This link joins a robot's turning axis to its level shoulder axis, 100 mm ahead and 155 above the first reducer's output face. That output has a 76 mm pilot, twelve M4 threads and a 4 mm dowel on a 57 mm circle, and a cable sleeve with a 48 mm flange. A seal runs round a 100 mm spigot. From the fixed rim 2 mm above the output, a stop dog, 6 wide and 12 long, rises 11 mm into the part at radius 66, straight behind the turning axis, while the part turns 170° each way from straight ahead.

The second reducer's flange (115 mm, twelve M4 on 102, body 90 × 27.5) sits 55.5 mm to the right, with a 120 × 8 mm seal outside it; the swinging arm starts at 80 and needs a stop at radius 63.6, behind the shoulder axis and 55° below level, 24 mm long and reaching 12 mm into the arm, in a 7 mm groove. Peak torques are 157 and 204 N m. Ahead of the shoulder axis, stay within 110 mm of it. Yearly need: 1,500.

Two reducers at right angles need one stiff, hollow link. It is sand-cast in A356 with 7 mm walls, and its seats carry 2 mm of stock for milling.

The twelve lower screws go in from inside, so the top is left open for a driver. The opening's seam slopes 27° and passes 31 mm from the shoulder axis. The 136 mm drum round the second reducer stays whole.

The lower wall is 9.2 mm thick under its screws. These, at 6 kN each, hold 12 × 6 kN × 0.15 × 28.5 mm = 308 N m by friction, against 157. A 50 mm hole clears the cable sleeve's flange. The dog's groove runs through 345°, which leaves 10 mm of metal between its ends, and a ring inside backs it.

The arm's stop is a lug cast on the drum's rim and milled to 6 mm. Only the second reducer's seat is located from the cast skin; later cuts start from finished seats, so that the axes are square and pass 100 mm apart.

The model, in CadQuery:

```python
"""Shoulder. Z = 0 is the robot's foot, 257 mm below the first reducer's output face; X points ahead and Y to the left.
J1 is the turning axis, at X = Y = 0, and J2 the shoulder axis."""

import math
import cadquery as cq

J2_HEIGHT = 412
J2_FORWARD = 100
J1_RANGE = 170  # each way
DRAFT = 1.5  # degrees, on castings and covers
STOCK = 2  # on cast faces that are machined
SHOULDER_WALL = 7
BASE_DRAFT = 1.1
SHOULDER_ROWS = [  # z, back, front, right, left; corners: front left, back left, back right, front right
    (258, -73, 73, -73, 73, 73, 73, 73, 73),
    (283, -73, 73, -73, 73, 73, 73, 73, 73),
    (303, -73, 78, -73, 73, 73, 73, 73, 73),
    (320, -72, 97, -74, 72, 66, 72, 72, 66),
    (336, -69, 121, -75, 71, 54, 71, 71, 48),
    (358, -61, 148, -76, 70, 36, 68, 68, 24),
    (385, -46, 166, -76, 67, 27, 62, 60, 18),
    (412, -25, 171.5, -76, 64, 25, 54, 50, 17),
    (440, 3, 166, -75, 60, 25, 44, 38, 15),
    (460, 29, 153, -74, 54, 23, 34, 26, 12),
    (473, 52, 137, -72, 46, 20, 24, 17, 10),
    (480, 71, 122, -69, 36, 14, 15, 11, 8),
    (482.5, 84, 111, -63, 24, 9, 9, 8, 7),
    (483.5, 94, 102, -54, 10, 3, 3, 3, 3),
]
SHOULDER_DRUM_R = 68
ARM_JOINT = 80


def polar(r, degrees, about=(0, 0)):
    return (about[0] + r * math.cos(math.radians(degrees)), about[1] + r * math.sin(math.radians(degrees)))


def ring(d, count, start=0):
    return [polar(d / 2, start + 360 * k / count) for k in range(count)]


def lean(height, degrees=DRAFT):
    return abs(height) * math.tan(math.radians(degrees))


def running_total(steps):
    run = [0]
    for step in steps:
        run.append(run[-1] + step)
    return run


def step_at(run, distance):
    """The index of the step that holds this distance along the run."""
    return min(sum(r <= distance for r in run), len(run) - 1) - 1


def even_rows(rows, step=9):
    """Rows at even steps, on curves that pass through the given ones and never overshoot them."""
    steps = [math.hypot(b[0] - a[0], max(abs(v - u) for u, v in zip(a[1:5], b[1:5]))) for a, b in zip(rows, rows[1:])]
    rates = [[(v - u) / h for u, v in zip(a, b)] for a, b, h in zip(rows, rows[1:], steps)]
    slopes = [rates[0], *([2 * p * q / (p + q) if p * q > 0 else 0 for p, q in zip(a, b)] for a, b in zip(rates, rates[1:])), rates[-1]]
    run, count, out = running_total(steps), round(sum(steps) / step), []
    for i in range(count + 1):
        k = step_at(run, run[-1] * i / count)
        t, h = (run[-1] * i / count - run[k]) / steps[k], steps[k]
        out.append([(1 + 2 * t) * (1 - t) ** 2 * a + t * (1 - t) ** 2 * h * p + t * t * (3 - 2 * t) * b + t * t * (t - 1) * h * q
                    for a, b, p, q in zip(rows[k], rows[k + 1], slopes[k], slopes[k + 1])])
    return out


SPANS = 22  # of the spline round half a section


def half_section(station, start, end, height, r_start, r_end):
    """Evenly spaced points from one side of the parting over two round corners to the other; the flanks lean in by the draft."""
    way, up, fine = math.copysign(1, start - end), math.copysign(1, height), [(start, 0)]
    for side, sign, r, turns in ((start, way, r_start, range(2, 91, 2)), (end, -way, r_end, range(90, 1, -2))):
        r = min(r, abs(height))
        centre = (side - sign * (r + lean(abs(height) - r)), height - up * r)
        fine += [(centre[0] + sign * polar(r, t)[0], centre[1] + up * polar(r, t)[1]) for t in turns]
    fine.append((end, 0))
    run, points = running_total(math.dist(a, b) for a, b in zip(fine, fine[1:])), []
    for k in range(SPANS):
        i = step_at(run, run[-1] * k / SPANS)
        t = (run[-1] * k / SPANS - run[i]) / (run[i + 1] - run[i])
        points.append(cq.Vector(*(a + (b - a) * t for a, b in zip(fine[i], fine[i + 1])), station))
    return points


def shoulder_skin(wall=0):
    """A smooth body along Z; with a wall, the room inside it. Its last end has a wall too."""
    net = [half_section(s, u1, u0, v1, a, b) + half_section(s, u0, u1, v0, c, d)
           for s, u0, u1, v0, v1, a, b, c, d in even_rows(SHOULDER_ROWS)]
    wires, last = [], len(net) - 1
    for i, row in enumerate(net):
        points = []
        for k, p in enumerate(row):
            along = net[i + 1][k] - net[i - 1][k] if 0 < i < last else cq.Vector(0, 0, 1)
            out = cq.Vector(0, 0, 1) if i == last else (row[(k + 1) % len(row)] - row[k - 1]).cross(along).normalized()
            points.append(p - (out if k % SPANS else cq.Vector(out.x, 0, out.z)) * wall)
        edges = []
        for half, up in ((points[:SPANS + 1], 1), (points[SPANS:] + points[:1], -1)):
            ways = [cq.Vector(-up * lean(1), way * up, 0) * span.Length for way, span in ((1, half[1] - half[0]), (-1, half[-1] - half[-2]))]
            edges.append(cq.Edge.makeSpline(half, tangents=ways, parameters=list(range(SPANS + 1)), scale=False))
        wires.append(cq.Wire.assembleEdges(edges))
    return cq.Workplane(obj=cq.Solid.makeLoft(wires))


LEAD_IN, DRILL_POINT, WASHER_T = 0.5, 0.3, 0.8
M4, M4_PITCH, M4_CLEAR, M4_HEAD = 4, 0.7, 4.5, 7  # ISO 261 coarse, ISO 273 medium, ISO 4762


def turned(plane, profile):
    """A solid of revolution about the plane's normal, from (radius, height) corners."""
    solid = cq.Workplane("XZ").polyline(profile).close().revolve(360, (0, 0, 0), (0, 1, 0))
    return cq.Workplane(obj=solid.val().moved(plane.location))


def tapped_holes(plane, points, depth=8):
    """M4 threads, with the tap drill's hole below them."""
    r, core, drilled = M4 / 2, M4 - M4_PITCH, depth + 3 * M4_PITCH
    hole = turned(cq.Plane.XY(), [(0, 1.5), (r, 1.5), (r, -depth), (core / 2, -depth), (core / 2, -drilled),
                                  (0, -drilled - DRILL_POINT * core)]).val()
    return cq.Workplane(plane).pushPoints(points).eachpoint(lambda at: hole.moved(at), True)


GATE = (-159, 0)  # under the shoulder cover's rim, on a hidden side
GATE_RELIEF = (10, 0.8)  # across and deep

# the size 25 reducer, at both joints
FLANGE_OD, FLANGE_PCD, FLANGE_N, BODY_D = 115, 102, 12, 90
OUT, OUT_D, OUT_PCD, OUT_N = 21, 76, 57, 12
SEAL_IN, SEAL_OUT = 100, 120
JOINT_GAP, RIM_PROUD, SEAL_W, PILOT, SEAT_WALL, SPIGOT_WALL = 1.5, 2, 8, 2.5, 11, 10
SPIGOT_FACE, SKIRT_END = RIM_PROUD + JOINT_GAP, -7  # from the output face
DOWEL_SLIP = 0.03  # a dowel is tight in one piece and slips into the other, which its pilot centres
ZERO_NOTCHES = {"J1": 68.5, "J2": 65}  # radius
NOTCH_W, NOTCH_L, NOTCH_DEPTH = 4, 11, 3
J1_OUTPUT = 257
J1_FACE = cq.Plane((0, 0, J1_OUTPUT), (1, 0, 0), (0, 0, 1))
J2_SOCKET = cq.Plane((J2_FORWARD, SPIGOT_FACE + OUT - ARM_JOINT, J2_HEIGHT), (1, 0, 0), (0, -1, 0))
J2_RIM = OUT + RIM_PROUD  # from the socket's seat
STOPS = {"J1": (66, 180, 12, 11), "J2": (63.6, 235, 24, 12)}  # the dog's radius, angle, length and depth in the groove
STOP_W, STOP_CORNER, STOP_PLAY, STOP_OVERRUN = 6, 0.5, 0.5, 0.25  # of dogs and buffers; mm all round; degrees past the range
STOP_EYE = 7.5
GROOVE_W = STOP_W + 2 * STOP_PLAY
GROOVE_DEPTH = STOPS["J1"][3] + STOP_PLAY


def stop_lug():
    """Its ends are flat where they meet buffers."""
    r, angle, long, deep = STOPS["J2"]
    half = math.degrees((long / 2 - STOP_CORNER) / r)
    inner, outer = r - STOP_W / 2, r + STOP_W / 2

    def end(radius, side):
        return polar(radius, angle + side * (half + math.degrees(math.asin(STOP_CORNER / radius))))

    return (
        cq.Workplane(J2_SOCKET).workplane(offset=J2_RIM)
        .moveTo(*end(inner, -1))
        .lineTo(*end(outer, -1))
        .threePointArc(polar(outer, angle), end(outer, 1))
        .lineTo(*end(inner, 1))
        .threePointArc(polar(inner, angle), end(inner, -1))
        .close()
        .extrude(JOINT_GAP + deep)
        .edges("|Y").fillet(STOP_CORNER)
    )


def stop_groove():
    r, angle, long, _ = STOPS["J1"]
    first = angle - J1_RANGE - STOP_OVERRUN - math.degrees((long - GROOVE_W) / 2 / r)
    inner, outer = r - GROOVE_W / 2, r + GROOVE_W / 2
    return (
        cq.Workplane(J1_FACE).workplane(offset=SPIGOT_FACE - 1)
        .moveTo(*polar(inner, first))
        .lineTo(*polar(outer, first))
        .threePointArc((-outer, 0), polar(outer, -first))
        .lineTo(*polar(inner, -first))
        .threePointArc((-inner, 0), polar(inner, first))
        .close()
        .extrude(GROOVE_DEPTH + 1)
        .pushPoints([polar(r, first), polar(r, -first)])
        .circle(STOP_EYE / 2)
        .extrude(GROOVE_DEPTH + 1)
    )


def groove_rib():
    """The metal that backs the stop groove inside the shoulder."""
    r, low, high = STOPS["J1"][0], SPIGOT_WALL + 1, SPIGOT_FACE + GROOVE_DEPTH + SHOULDER_WALL
    crest = GROOVE_W / 2 + 4.5
    foot = crest + lean(high - low, 15)
    return turned(J1_FACE, [(r - foot, low), (r + foot, low), (r + crest, high), (r - crest, high)])


HOOD_TILT, HOOD_LIFT = 27, 31  # the cover's seam: its slope, and its distance from J2
HOOD_ORIGIN = polar(HOOD_LIFT, 90 + HOOD_TILT, (J2_FORWARD, J2_HEIGHT))
HOOD_X, HOOD_Z = polar(1, HOOD_TILT), polar(1, 90 + HOOD_TILT)
HOOD_FACE = cq.Plane((HOOD_ORIGIN[0], 0, HOOD_ORIGIN[1]), (HOOD_X[0], 0, HOOD_X[1]), (HOOD_Z[0], 0, HOOD_Z[1]))
HOOD_SCREWS = [(45, 45, 75), (53, -37, 0), (-112, 49, 110), (-112, -59, 250)]  # x, y, and the way the recess opens
SHOULDER_RING_END = -J2_SOCKET.origin.y - SEAT_WALL
RING_FOOT = math.sqrt(SHOULDER_DRUM_R ** 2 - (HOOD_LIFT + STOCK) ** 2) + 0.2


def above_hood(offset):
    return cq.Workplane(HOOD_FACE).workplane(offset=offset).rect(600, 600).extrude(300)


def below(z):
    return cq.Workplane("XY", origin=(0, 0, z)).rect(600, 600).extrude(-100)


def screw_lug(x, y, way, r=5.5, depth=14, reach=20):
    """A screw lug under the cover's seat, tied to the nearest wall."""
    foot, foot_r = polar(reach, way, (x, y)), r + 2
    turn = math.degrees(math.acos((r - foot_r) / reach))
    return (
        cq.Workplane(HOOD_FACE).workplane(offset=STOCK + 1)
        .moveTo(*polar(r, way - turn, (x, y)))
        .lineTo(*polar(foot_r, way - turn, foot))
        .threePointArc(polar(foot_r, way, foot), polar(foot_r, way + turn, foot))
        .lineTo(*polar(r, way + turn, (x, y)))
        .threePointArc(polar(r, way + 180, (x, y)), polar(r, way - turn, (x, y)))
        .close()
        .extrude(-(depth + STOCK + 1))
    )


drum = turned(J2_SOCKET, [(0, -SEAT_WALL), (SHOULDER_DRUM_R, -SEAT_WALL),
                          (SHOULDER_DRUM_R - lean(SEAT_WALL + J2_RIM, BASE_DRAFT), J2_RIM), (0, J2_RIM)])
spigot_r = SEAL_IN / 2
spigot = turned(J1_FACE, [(0, SKIRT_END), (spigot_r - LEAD_IN, SKIRT_END), (spigot_r, SKIRT_END + LEAD_IN),
                          (spigot_r, SPIGOT_FACE + 1), (0, SPIGOT_FACE + 1)])

outside = (
    shoulder_skin()
    .cut(above_hood(STOCK))
    .cut(below(J1_OUTPUT + SPIGOT_FACE))
    .union(drum)
    .union(spigot)
    .union(stop_lug())
)

# squares off the lip at the back of the opening
lip = cq.Workplane(HOOD_FACE).workplane(offset=-8).center(-90, -5).circle(61).extrude(20)
inside = (
    shoulder_skin(SHOULDER_WALL)
    .union(lip)
    .cut(below(J1_OUTPUT + SPIGOT_WALL + STOCK))
    .cut(above_hood(STOCK + 3))
    .cut(drum)
    .cut(groove_rib())
)
for screw in HOOD_SCREWS:
    inside = inside.cut(screw_lug(*screw))

casting = outside.cut(inside)

# J1 spigot: recess, output pilot, centre hole and screw face
recess_r, pilot_r, hole_r = BODY_D / 2 + 1, OUT_D / 2, 50 / 2
screw_r, screw_face = (OUT_PCD + M4_HEAD + 3) / 2, SPIGOT_WALL - WASHER_T
casting = casting.cut(turned(J1_FACE, [
    (0, SKIRT_END - 1), (recess_r, SKIRT_END - 1), (recess_r, -PILOT),
    (pilot_r + LEAD_IN, -PILOT), (pilot_r, LEAD_IN - PILOT), (pilot_r, 0),
    (hole_r, 0), (hole_r, screw_face),
    (screw_r, screw_face), (screw_r, screw_face + STOCK + 2), (0, screw_face + STOCK + 2),
]))
output_holes = (
    cq.Workplane(J1_FACE)
    .pushPoints(ring(OUT_PCD, OUT_N, 180 / OUT_N))
    .circle(M4_CLEAR / 2)
    .extrude(SPIGOT_WALL + 1)
)
dowel_hole = cq.Workplane(J1_FACE).center(OUT_PCD / 2, 0).circle((M4 + DOWEL_SLIP) / 2).extrude(SPIGOT_WALL + 1)
j1_notch = (
    cq.Workplane(J1_FACE).workplane(offset=SPIGOT_FACE)
    .center(0, -ZERO_NOTCHES["J1"] - NOTCH_L / 2)
    .slot2D(NOTCH_L, NOTCH_W, 90)
    .extrude(NOTCH_DEPTH)
)
casting = casting.cut(output_holes).cut(dowel_hole).cut(j1_notch).cut(stop_groove())

# J2 socket: reducer bore, flange seat and seal bore
bore_r, flange_r, seal_r = BODY_D / 2, (FLANGE_OD + 1.5) / 2, SEAL_OUT / 2
casting = casting.cut(turned(J2_SOCKET, [
    (0, -SEAT_WALL - 0.5), (bore_r, -SEAT_WALL - 0.5), (bore_r, -LEAD_IN), (bore_r + LEAD_IN, 0),
    (flange_r, 0), (flange_r, J2_RIM - SEAL_W),
    (seal_r, J2_RIM - SEAL_W), (seal_r, J2_RIM - LEAD_IN), (seal_r + LEAD_IN, J2_RIM),
    (seal_r + LEAD_IN, J2_RIM + 1), (0, J2_RIM + 1),
]))
j2_notch = (
    cq.Workplane(J2_SOCKET).workplane(offset=J2_RIM - NOTCH_DEPTH)
    .center(0, -ZERO_NOTCHES["J2"] - NOTCH_L / 2)
    .slot2D(NOTCH_L, NOTCH_W, 90)
    .extrude(NOTCH_DEPTH)
)
casting = casting.cut(j2_notch).cut(tapped_holes(J2_SOCKET, ring(FLANGE_PCD, FLANGE_N, 180 / FLANGE_N)))

# cover seat, which goes round the drum
cover_seat = (
    cq.Workplane(HOOD_FACE)
    .moveTo(-RING_FOOT, -120)
    .lineTo(-RING_FOOT, -SHOULDER_RING_END)
    .tangentArcPoint((0.3, 0.3))
    .lineTo(RING_FOOT - 0.3, 0.3 - SHOULDER_RING_END)
    .tangentArcPoint((0.3, -0.3))
    .lineTo(RING_FOOT, -120)
    .lineTo(100, -120)
    .lineTo(100, 100)
    .lineTo(-190, 100)
    .lineTo(-190, -120)
    .close()
    .extrude(STOCK + 1)
)
# room in the cover's seat for what is left of the gate
gate_relief = cq.Workplane(HOOD_FACE).center(*GATE).circle(GATE_RELIEF[0] / 2).extrude(-GATE_RELIEF[1])
casting = casting.cut(cover_seat).cut(gate_relief).cut(tapped_holes(HOOD_FACE, [s[:2] for s in HOOD_SCREWS]))

result = casting
```
